A wristwatch movement is held in its case by a ring, which the screw back clamps. Heights count from the shoulder in the case on which the ring stands.

- Case: bore 31.1 mm; the shoulder's inner edge is at 30.1 mm. A ledge for the dial lies at -2.
- Movement: a 30 mm flange lies below height 0, and the dial's face is at -1.95. Above it the movement is 28.7 mm across up to 1.45, then 28.5 mm up to 3.75.
- Two screws in the movement, 13.45 mm from the centre, have 2.4 mm heads, 0.6 high, with undersides at 2.95. They must tie ring and movement together.
- The back's inner cover bears on a 30 mm circle at 4.95, with up to 260 N (3 bar on a 33 mm back).
- A 1.45 mm winding stem passes radially at 1.05.
- Barrel teeth reach 14.17 mm from the centre, between 0.65 and 1.3. Keep 0.2 mm away.
- The regulator's pointer, at 3.75 to 3.9, may use the ring as an end stop.
- 6,000 a year, worn on the wrist.

The ring has to fill the space between movement and case, and carry the back's push down to the shoulder. It is turned and bored from 303 stainless tube, which wastes little metal and cuts freely, and then drilled 1.5 mm for the stem. Sweat can pit 303, but the seals of back and crown keep it out.

The outside is 31 mm, for an easy fit in the case. The bore has three steps. At 28.8 mm it locates the plate and stays 0.23 mm from the barrel's teeth. At 28.6 mm it fits the bridges. From 2.95 up it opens to 29.4 mm, which leaves a ledge for the screw heads and a wall that stops the pointer. Each head laps the ledge by 14.65 − 14.3 = 0.35 mm. That is little, and the screws hold the movement for good, as the back clamps only the ring. But a knock toward the dial moves it by 0.05 mm at most, until the dial meets its ledge in the case.

The top face runs from 29.4 to 30.4 mm inside a 0.3 mm chamfer. That is 47 mm², so 260 N presses with 5.5 MPa.

The part in CadQuery (millimetres):

```python
"""Casing ring.

Heights count from the main plate's upper face, 1.45 above the case's shoulder, so the ring stands at FLANGE_Z.
"""

import cadquery as cq

PLATE_D = 28.7
FLANGE_Z = -1.45
BRIDGE_D = 28.5
STEM_Z = -0.4
STEM_HOLE = 1.5
RING_D, RING_LEDGE, RING_TOP = 31, 1.5, 3.5

RING_BORES = [
    (29.4 / 2, RING_TOP),
    (29.4 / 2, RING_LEDGE),
    ((BRIDGE_D + 0.1) / 2, RING_LEDGE),
    ((BRIDGE_D + 0.1) / 2, 0.1),
    ((PLATE_D + 0.1) / 2, 0.1),
    ((PLATE_D + 0.1) / 2, FLANGE_Z),
]
RING_OUTSIDE = [(RING_D / 2, FLANGE_Z), (RING_D / 2, RING_TOP - 0.3), (RING_D / 2 - 0.3, RING_TOP)]

ring = (
    cq.Workplane("XZ")
    .polyline(RING_OUTSIDE + RING_BORES)
    .close()
    .revolve(360, (0, 0, 0), (0, 1, 0))
)

stem_hole = (
    cq.Workplane("YZ", origin=(14, 0, STEM_Z))
    .circle(STEM_HOLE / 2)
    .extrude(RING_D - 14)
)

result = ring.cut(stem_hole)
```
